Under the left foot of a 0.94 kg walking robot goes a sole that closes the hollow foot shell and stands on hard floors. Positions inward and outward are from the ankle's roll axis, those forward and back from its pitch axis, heights from the ground. The shell's rim lies 5 mm up, is 1.7 mm thick, and is a full oval reaching 12.8 mm inward, 47.5 outward, 54.5 forward and 44.5 back. Posts level with the rim have 1.6 mm pilots for 2 mm screws, 2 and 32 mm outward, at 36 mm forward and 29 mm back. Two cross walls, about 1.8 mm thick, also end at that level, starting 14 mm forward and 17 mm back. Between them the ankle drive swings down to 2.9 mm above the ground. At times the whole weight rests on this one foot, and the robot falls often. 20,000 a year.

The ankle drive leaves only 2.9 mm at its lowest, so the floor is 1.6 mm thick and 1.3 mm stays free. A plate that thin, 99 mm long, would flex alone, so the sole is a tray: a rim 1.7 mm thick rises to meet the shell's, and two ribs stand under the shell's cross walls and carry the weight straight down.

Four bosses of 7 mm meet the posts. Their screw heads sit in 4.4 mm counterbores that leave 1.4 mm of plastic, well above the ground, so they can't scratch a floor. The outline draws in by 0.5 mm at the bottom edge, so that it doesn't catch.

I mould it in ABS, coloured right through, because paint would wear off here. It parts at the rim, and its ribs and bosses are drafted toward it.

CAD program (CadQuery, mm):

```python
"""Left sole."""

import math
import cadquery as cq

DRAFT = 0.7
LARGE_CLEAR = 2.2
LARGE_SEAT = 4.4
SOLE_H, SOLE_FLOOR, FOOT_WALL = 5, 1.6, 1.7
FOOT_ROWS = [(5, -12.8, 47.5, -54.5, 44.5, 3.3, 0), (8.5, -12.7, 47.4, -54.4, 44.4, 3.3, 0)]
WELL_Y = (-14.3, 17.3)
SOLE_SCREWS = [(2, -36), (32, -36), (2, 29), (32, 29)]


def closed_spline(points, z, rise=0):
    """A smooth section in four arcs. All sections of a loft share their parameters, which keeps its surface calm."""
    count, points = len(points), [cq.Vector(x, y, z + rise * x) for x, y in points]
    curve = cq.Edge.makeSpline(points, periodic=True, parameters=list(range(count + 1)))._geomAdaptor()
    joints = [round(count * k / 4) for k in range(5)]
    arcs = [
        cq.Edge.makeSpline(
            [points[k % count] for k in range(a, b + 1)],
            tangents=[cq.Vector(curve.DN(k, 1)) for k in (a, b)],
            parameters=list(range(b - a + 1)),
            scale=False,
        )
        for a, b in zip(joints, joints[1:])
    ]
    return cq.Wire.assembleEdges(arcs)


def foot_section(row, inset=0, drop=0):
    z, x0, x1, y0, y1, fullness, rise = row
    a, b, points = (x1 - x0) / 2 - inset, (y1 - y0) / 2 - inset, []
    for k in range(24):
        c, s = math.cos(k * math.pi / 12), math.sin(k * math.pi / 12)
        scale = (abs(c) ** fullness + abs(s) ** fullness) ** (-1 / fullness)
        points.append(((x0 + x1) / 2 + a * c * scale, (y0 + y1) / 2 + b * s * scale))
    return closed_spline(points, z - drop, rise)


def make_left_sole():
    rim = FOOT_ROWS[0]
    outside = cq.Solid.makeLoft(
        [foot_section(rim, 0.5, SOLE_H), foot_section(rim, 0.15, SOLE_H - 0.5), foot_section(rim)], True
    )
    inside = cq.Solid.makeLoft(
        [foot_section(rim, FOOT_WALL + 0.1, SOLE_H - SOLE_FLOOR), foot_section(rim, FOOT_WALL)], True
    )
    sole = cq.Workplane(obj=outside).cut(cq.Workplane(obj=inside))

    # Ribs under the shell's cross walls, and the screw seats
    floor = cq.Workplane("XY", origin=(0, 0, SOLE_FLOOR))
    for y in (WELL_Y[0] - 1, WELL_Y[1] + 1):
        rib = floor.center((46.2 - 11.5) / 2, y).rect(46.2 + 11.5, 1.1).extrude(SOLE_H - SOLE_FLOOR, taper=DRAFT)
        sole = sole.union(rib)
    sole = sole.union(floor.pushPoints(SOLE_SCREWS).circle(7 / 2).extrude(SOLE_H - SOLE_FLOOR, taper=DRAFT))

    screws = cq.Workplane("XY").pushPoints(SOLE_SCREWS)
    sole = sole.cut(screws.circle(LARGE_SEAT / 2).extrude(SOLE_H - 1.4, taper=DRAFT))
    return sole.cut(screws.circle(LARGE_CLEAR / 2).extrude(SOLE_H))


result = make_left_sole()
```
